This joins the top of a stacker's moving inner mast, which a ram lifts by 756 mm. Datum: the ram's axis, x toward the forks.

- Ram rod: 40 in diameter with a spigot 24.8 × 22; pushes up 31 kN and must not drop out.
- Above: a welded block, 50 (x) × 40, whose chain sheaves pull down 30 kN.
- Below: two welded rails, x −56 to +30, y 184 to 220 each side. Inner mast weight is 62 kg.
- Two chains, 12 (x) × 24, pass down at x −41 and again at x +41, y ±38.
- Fixed guards, x +1 to +29 and y 60 to 148 each side, reach past this piece when it is down.
- M6 screws for a hood at x −3 and +20, y ±205, and for a measuring wire at x −82, y 135.

400 a year.

The rod pushes up directly under the block that the sheaves pull down, so the main force goes straight through the plate and hardly bends it. What counts is bearing under the rod's shoulder: 31 kN on the ring between 40 and 25 is 766 mm², or 40 MPa. I use 25 mm S355, thick enough to take the whole 22 mm spigot. An M8 screw from the front edge grips the spigot, so the rod can't drop out.

The plate is 500 wide and reaches 30 past each rail, which leaves a land for the weld. Two slots of 26 × 32 let the chains through with 7 mm free in x and 4 in y. The front edge is cut back to x −4 between y 23 and 155, which clears the fixed guards by 5 behind and 7 outside. A tongue 46 wide stays in the middle, over the rod.

It is laser-cut, then drilled and tapped in a jig. All inner corners have 6 mm radii.

CAD program (CadQuery, mm):

```python
"""Crosshead. Here x runs from the truck's nose, so the ram's axis is at x 388; z runs up from the plate's underside."""

import cadquery as cq

CROSS_X, CROSS_Y, CROSS_T = (298, 420), 250, 25
HOOD_SCREW_Y = 205
HOOD_FOOT_X = (385, 408)
GUARD_Y = 104
GUARD_W = 88
GUARD_FLANGE = 26
GUARD_POST = 90
RAM_X = 388
CHAIN_Y = 38
CHAIN_H = 12
SHEAVE_D = 70
CHAIN_R = (SHEAVE_D + CHAIN_H) / 2
WALL_X = 319
WALL_T = 6
SIDES = (-1, 1)

HEIGHT_ENCODER_AT = (288, 135)
WIRE_X = 306


def make_crosshead():
    (back, front), notch, wide = CROSS_X, WALL_X + WALL_T + GUARD_POST - GUARD_FLANGE - 5, GUARD_Y + GUARD_W / 2 + 7
    head = (
        cq.Workplane("XY", origin=(back, 0, 0))
        .box(front - back, 2 * CROSS_Y, CROSS_T, centered=(False, True, False))
        .edges("|Z")
        .fillet(8)
    )
    for s in SIDES:
        head = head.cut(
            cq.Workplane("XY", origin=(notch, s * (wide + 23) / 2, 0))
            .box(front - notch, wide - 23, CROSS_T, centered=(False, True, False))
            .edges("|Z and <X")
            .fillet(6)
        )
        # way of the chain
        head = head.cut(
            cq.Workplane("XY", origin=(RAM_X - CHAIN_R, s * CHAIN_Y, 0))
            .rect(26, 32)
            .extrude(CROSS_T)
            .edges("|Z")
            .fillet(6)
        )
    screws = [(x, s * HOOD_SCREW_Y) for s in SIDES for x in HOOD_FOOT_X]
    return (
        head
        .cut(cq.Workplane("XY").center(RAM_X, 0).circle(25 / 2).extrude(CROSS_T))
        .cut(cq.Workplane("YZ", origin=(RAM_X, 0, CROSS_T / 2)).circle(8 / 2).extrude(front - RAM_X))
        .cut(
            cq.Workplane("XY")
            .pushPoints(screws + [(WIRE_X, HEIGHT_ENCODER_AT[1])])
            .circle(6 / 2)
            .extrude(CROSS_T)
        )
    )


result = make_crosshead()
```
